A gauge's hairspring needs an anchor on the pointer shaft. The spring is bronze strip, 0.1 mm thick and 1 mm high. Its first half turn can be coiled to any diameter you choose from 4 mm up, but smaller is better, since the other turns need the room.

The shaft has a 3.025 mm seat, 2.9 mm long, which ends at the back face of the pinion. The spring's front edge must lie 1.5 mm behind that face. The spring is fixed to your part first, then both are pushed on from the rear and must stay put without glue.

The spring's torque reaches about 0.3 N mm. The inside of the gauge is dry, at -40 to +60 °C. Plan for 20,000 a year.

The part has to grip a shaft and a thin strip, so it is a small turned bush with a neck. The bore is reamed to 3.0 mm, 0.025 mm tight on the shaft. That is ample for 0.3 N mm.

The neck is 4.2 mm across, close to the smallest coil allowed, and leaves a 0.6 mm wall. It is 1 mm long, the height of the strip.

In front of the neck a 5.2 mm flange, 1.5 mm long, butts on the pinion and so sets the spring's height with no gauge. Behind it the end is flared to a 5 mm lip over the spring's first half turn, which clamps the strip without solder or a pin.

Brass C260 is ductile enough to flare without splitting. With the 0.4 mm lip the collet is 2.9 mm long, the full length of the seat.

The model, in CadQuery:

```python
"""Collet.

z = 0 is the spring's front edge, 1.5 mm behind the pinion's back face, and +z points to the rear.
PINION_Z and SPRING_Z are heights in the gauge, counted from its back toward the front.
"""

import cadquery as cq

PINION_Z = 27.5
SEAT_D = 3
SPRING_Z = 25
SPRING_H = 1
SPRING_SEAT_D = 4.2
COLLET = [(5.2, PINION_Z - SPRING_Z - SPRING_H), (SPRING_SEAT_D, SPRING_H), (5, 0.4)]  # flange that stops on the pinion, neck, staked lip


collet = cq.Workplane("XY", origin=(0, 0, -COLLET[0][1]))
for d, length in COLLET:
    collet = collet.circle(d / 2).extrude(length).faces(">Z").workplane()

result = collet.hole(SEAT_D)
```
